Design the shaft that takes a belt pulley's torque into a strain wave reducer and carries the magnet for an angle detector.

- Positions are along the axis from the drive plate's face, positive toward the reducer.
- Two bearings, 12 × 21 × 5: from −6.5 to −1.5 and −0.5 to 4.5. Inner rings measure 14.9 outside.
- Pulley: 12.03 mm bore, to slide on, from −16 to −6.5, with an M4 set screw at −12.5.
- Wave generator: 14 mm bore in a web from 8.5 to 10.5, four M3 countersunk screws on a 21 mm circle. Behind the web is a 30 mm recess.
- Magnet: 6 × 2.5 mm, outer face at −19.6. The detector's fixed ring round it has a 10.4 mm bore and reaches −18.6. Nothing near the magnet may disturb its field.
- Load: 1.1 N m at up to 1,250 rpm. Inertia is felt 2,500-fold at the wearer's hip.
- 200 a year.

The magnet decides the material. Ordinary shaft steel would draw its field away, so the shaft is turned from austenitic stainless 303 and passivated. Strength is no issue: 1.1 N m gives under 4 MPa in the hollow 12 mm section.

The end narrows to a 9 mm nose, which leaves 0.7 mm all round inside the detector's ring, and the magnet lies in a pocket in its face. The journal is 12.01 mm for a light press in both bearings. A step 14.4 mm across and 0.5 high meets only the inner ring and holds the flange clear of the outer one.

The flange is 28 mm across, to fit the recess, and 3.5 thick, seven pitches of M3 thread. A 7 mm bore from the reducer end saves mass. It stops at −8.5, so the pulley's set screw bears on a flat over solid metal.

The part in CadQuery (millimetres):

```python
"""Input shaft. Of austenitic steel, which leaves the field of the magnet in its nose alone."""

import cadquery as cq

frame_plate = 6.35
thin_plate = 2.28
lead_in = 0.3
slip = 0.02
bearing_tight = 0.01

tooth_face = 7
belt_z = -12.5
teeth_low = belt_z - tooth_face / 2
spline_z = 4.5
spline_width = 6
spline_top = spline_z + spline_width
input_d, input_bore, input_hollow, input_flat, input_flange, wave_pilot, wave_web = 12, 7, 19, 5.5, 28, 14, 2
wave_bolt_circle = 21
low_pillar = 12
bracket_z = -frame_plate - low_pillar - thin_plate
magnet_height = 2.5
magnet_seat = 6.05
magnet_nose = 9
magnet_gap = 1
input_end = bracket_z + magnet_gap

input_journal = (input_d + bearing_tight) / 2
journal_chamfer = 0.5
pilot_r = wave_pilot / 2 - slip / 2
flange_low = spline_z + 0.5
flange_top = spline_top - wave_web

# The turned outline (r, z), anticlockwise, with its chamfers
input_outline = [
    (0, input_end + magnet_height),
    (magnet_seat / 2, input_end + magnet_height),
    (magnet_seat / 2, input_end + lead_in),
    (magnet_seat / 2 + lead_in, input_end),
    (magnet_nose / 2 - lead_in, input_end),
    (magnet_nose / 2, input_end + lead_in),
    (magnet_nose / 2, teeth_low),
    (input_journal - journal_chamfer, teeth_low),
    (input_journal, teeth_low + journal_chamfer),
    (input_journal, spline_z),
    (7.2, spline_z),
    (7.2, flange_low),
    (input_flange / 2 - lead_in, flange_low),
    (input_flange / 2, flange_low + lead_in),
    (input_flange / 2, flange_top - lead_in),
    (input_flange / 2 - lead_in, flange_top),
    (pilot_r, flange_top),
    (pilot_r, spline_top - lead_in),
    (pilot_r - lead_in, spline_top),
    (0, spline_top),
]

# flat for the set screw
flat = (
    cq.Workplane("XY")
    .box(2, input_d, tooth_face, centered=(False, True, False))
    .translate((-input_flat - 2, 0, teeth_low))
)

result = (
    cq.Workplane("XZ")
    .polyline(input_outline)
    .close()
    .revolve(360, (0, 0, 0), (0, 1, 0))
    .faces(">Z")
    .workplane(origin=(0, 0, spline_top))
    .hole(input_bore, input_hollow)
    .polarArray(wave_bolt_circle / 2, 0, 360, 4)
    .hole(3, spline_top - flange_low)
    .cut(flat)
)
```
